The hub of a spraying drone is a sandwich: eight arm root blocks between two plates. This is the top one. 200 a year, outdoors and wet.

Datum: hub axis; -y is the front.
- Arms at 22.5° + n x 45°. Each block has four M4 threads, at radii 138 and 188, 21.8 mm each side of the arm's line.
- At full thrust each block pushes the plate inward with 2.5 kN.
- Arms fold upright about radius 168. The upright arm is 35.6 mm across, must stop against the plate, and is secured by a 48 mm collar with a 43 mm bore, screwed down on the plate's top.
- Four M4 standoffs at radius 108, on the diagonals.
- Fingers must reach eight plugs below, at radius 62 under each arm's line.
- Grommets: 22 mm hole at (0, -116), 12 mm at (±135, 0).
- Antenna foot: two M3 at (±3.8, -164).
- Electronics are stuck on top and need cooling.

The main load lies in the plate's own plane, so a flat sheet does the job: 3 mm 6061, laser-cut and anodised. It also spreads the electronics' heat. Each block's 2.5 kN goes through four M4 screws, so a hole's edge bears 625 / (4 x 3) = 52 MPa.

The outline is an octagon, 376 mm across flats, with its corners on the arms. That puts metal round the outer screws at radius 188, where a flat would cut through them.

At each corner a notch 36 mm wide lets the arm swing up. Its round end lies at radius 150.15, so the upright arm leans on it at 90°. The notch is narrower than the collar's 43 mm bore, so the collar lands on solid plate on both sides. The price is a thin strip, 1.65 mm, between the notch and each outer screw hole.

Four 34 mm openings on the diagonals, at radius 76, each let a finger reach two plugs.

CAD program (FreeCAD, mm):

```python
"""Upper plate."""

import math
import FreeCAD as App
import Part
from FreeCAD import Vector

ARMS = 8
ARM_ANGLES = [360 / ARMS * (k + 0.5) for k in range(ARMS)]
CLEAR = {3: 3.4, 4: 4.3, 5: 5.5, 6: 6.6}  # clearance holes
PLATE_T = 3
UPPER_FLAT = 188
STANDOFF_R = 108
DIAGONALS = (45, 135, 225, 315)
DECK_OPENING_R, DECK_OPENING_D = 76, 34  # a finger's way to the arm plugs
GROMMET_HOLE, WIDE_GROMMET_HOLE = 12, 22  # the leads of camera, headlamps and sensors pass the wide one
DECK_GROMMETS = [(135, 0), (-135, 0)]
SENSOR_OPENING = (0, -116)
PIVOT_R = 168
BLOCK_SCREWS = [(x, side * 21.8) for x in (-30, 20) for side in (-1, 1)]
NOTCH_W = 36
SOCKET_D = 35.6
MAST_Y = -164
MAST_SCREWS = [(-3.8, 0), (3.8, 0)]


def polar(r, angle):
    return r * math.cos(math.radians(angle)), r * math.sin(math.radians(angle))


def on_arms(points):
    """Points of a root block, for all eight arms, in the hub's plan."""
    return [tuple(App.Rotation(Vector(0, 0, 1), a).multVec(Vector(PIVOT_R + x, y, 0)))[:2] for a in ARM_ANGLES for x, y in points]


STANDOFFS = [polar(STANDOFF_R, a) for a in DIAGONALS]

corner_r = UPPER_FLAT / math.cos(math.pi / ARMS)
corners = [Vector(*polar(corner_r, a), 0) for a in ARM_ANGLES]
plate = Part.Face(Part.makePolygon(corners + corners[:1])).extrude(Vector(0, 0, PLATE_T))

notch_from = PIVOT_R - SOCKET_D / 2 - 0.05  # a folded arm leans on the notch's end
r = NOTCH_W / 2
x0, x1 = notch_from + r, notch_from + UPPER_FLAT
notch_wire = Part.Wire([
    Part.Arc(Vector(x0, r, 0), Vector(notch_from, 0, 0), Vector(x0, -r, 0)).toShape(),
    Part.LineSegment(Vector(x0, -r, 0), Vector(x1, -r, 0)).toShape(),
    Part.LineSegment(Vector(x1, -r, 0), Vector(x1, r, 0)).toShape(),
    Part.LineSegment(Vector(x1, r, 0), Vector(x0, r, 0)).toShape(),
])
notch = Part.Face(notch_wire).extrude(Vector(0, 0, PLATE_T))
cutters = [notch.rotated(Vector(0, 0, 0), Vector(0, 0, 1), a) for a in ARM_ANGLES]

for points, d in (
    (on_arms(BLOCK_SCREWS) + STANDOFFS, CLEAR[4]),
    ([polar(DECK_OPENING_R, a) for a in DIAGONALS], DECK_OPENING_D),
    ([SENSOR_OPENING], WIDE_GROMMET_HOLE),
    (DECK_GROMMETS, GROMMET_HOLE),
    ([(x, MAST_Y) for x, _ in MAST_SCREWS], CLEAR[3]),
):
    for x, y in points:
        cutters.append(Part.makeCylinder(d / 2, PLATE_T, Vector(x, y, 0)))

result = plate.cut(cutters).removeSplitter()
Part.show(result)
```
